The thin wire aerials of a quadcopter's radio receiver need a stiff sheath where they stick out behind the frame; each craft has two, so 10,000 are used a year. Measured from the mouth of its soft socket, the sheath enters 6.5 mm, grips in a 2.7 mm bore that needs about 0.3 mm of squeeze, and stops on a shoulder with a 2 mm wire hole. At least 30 mm of aerial beyond the mouth must be covered. A soft cap with a 2.7 mm bore closes the far end. It must not screen radio waves, and it gets knocked in crashes.

A sheath that mustn't screen the aerial has to be plastic, and one that gets knocked should bend before it cracks. PA6 does both, and extruded tube needs only a saw cut at each end.

Socket and cap are both bored 2.7 mm and want 0.3 mm of squeeze, so the outside is 3 mm. The bore is 2 mm, the same as the wire hole behind the shoulder, so the aerial meets no step on its way in. That leaves a 0.5 mm wall.

The length is 41 mm. The socket takes 6.5 mm, and 34.5 mm covers the aerial beyond the mouth, 4.5 mm more than it needs. The tube is plain from end to end, so either end fits the socket.

The part in FreeCAD (millimetres):

```python
"""Antenna tube.

The origin lies at the end that stops on the socket's shoulder, 6.5 mm inside the mouth; +z points out to the cap.
"""

import FreeCAD as App
import Part
from FreeCAD import Vector

TUBE_D, TUBE_L = 3, 41
TUBE_BORE = 2

tube = Part.makeCylinder(TUBE_D / 2, TUBE_L)
tube = tube.cut(Part.makeCylinder(TUBE_BORE / 2, TUBE_L))

result = tube
Part.show(result)
```
